Background: the two arms of a camera fork each have a shallow dry space on the outside, one for a drive belt and one for a cable coil. One cover design has to close both.

Datum: tilt axis on the camera's centreline; x outward, y rearward.

- Seat: flat face at x 35.5, ending at a step at y 73.
- Contents reach x 41.2, within radius 11.2 round y 0 and 6.2 round y 58.9, and the band between.
- The fork's O-ring groove starts 1.2 mm outside an opening of radius 11.6 at y 0 and 7 at y 58.9.
- M2.5 threads at y/z: −20/0, 3/±18, 47/±19.5, 63/±17.5.
- The fork is a ball in front and a cylinder behind, both of 44.45 mm radius. It turns in the pipe and must not catch; stay within 50 mm of the centreline.
- 5 bar of water outside.
- 120 a year.

To turn without catching, the cover completes the fork's own shape: a 44.45 mm ball running into a cylinder. I mill it from 6061, the dome first and then the pocket from the flat side.

The pocket follows the contents and ends at x 41.5, 0.3 mm above them. This leaves 2.95 mm of wall in the middle and 1.4 mm at the pocket's edge. Treated as a clamped strip of that least thickness, the wall bears 0.5 × 0.49 × (23.2/1.41)² = 66 MPa, well below the alloy's yield.

The joint face stays plain, since the groove is in the fork. Seven screws spread the clamping along the seal. Their heads are sunk into the dome, with 1.6 mm of metal under each; at their outer edges they stand up to 1 mm proud.

Where the ball would run out to a feather edge on the seat, the rim is cut back to a 0.5 mm land. The straight end stops 0.1 mm short of the step.

The model, in OpenSCAD:

```openscad
// Cheek cover.

$fn = 96;

CLEARANCE = 2.9;
COUNTERBORE = 5;
BALL_R = 44.45;
COVER_SEAM = 35.5;
COVER_LAND = 0.5;
CHEEK_END = 73;
TILT_MOTOR_Y = 58.9;
CHEEK_SCREWS = [[-20, 0], [3, -18], [3, 18], [47, -19.5], [47, 19.5], [63, -17.5], [63, 17.5]];
eps = 0.01;

// Extrudes a sketch in y and z from x = a to b.
module along_x(a, b) {
    translate([a, 0, 0])
        rotate([90, 0, 90])
            linear_extrude(height = b - a)
                children();
}

// Clearance holes, counterbored sink deep.
module screw_holes(points, length, sink) {
    for (p = points)
        translate([BALL_R, p[0], p[1]])
            rotate([0, -90, 0]) {
                translate([0, 0, -eps])
                    cylinder(d = COUNTERBORE, h = sink + eps);
                cylinder(d = CLEARANCE, h = length + eps);
            }
}

function ball_width(y) = sqrt(pow(BALL_R, 2) - pow(y, 2));

module belt_room(grow = 0) {
    hull() {
        circle(r = 11.6 + grow);
        translate([TILT_MOTOR_Y, 0])
            circle(r = 7 + grow);
    }
}

// The side of a round-ended barrel along y, a quarter turn centred on +x.
module cheek() {
    rotate([-90, 0, 0])
        rotate([0, 0, -45])
            rotate_extrude(angle = 90, $fn = 240) {
                intersection() {
                    circle(r = BALL_R);
                    translate([0, -BALL_R])
                        square(BALL_R + eps);
                }
                square([BALL_R, CHEEK_END - 0.1]);
            }
}

rim = ball_width(COVER_SEAM + COVER_LAND);

difference() {
    intersection() {
        cheek();
        // a land in place of a feather edge
        along_x(COVER_SEAM, BALL_R + 1) {
            circle(r = rim, $fn = 240);
            translate([0, -rim])
                square([CHEEK_END, 2 * rim]);
        }
    }
    along_x(COVER_SEAM - eps, 41.5)
        belt_room();
    screw_holes(CHEEK_SCREWS, BALL_R - COVER_SEAM, BALL_R - COVER_SEAM - 1.6);
}
```
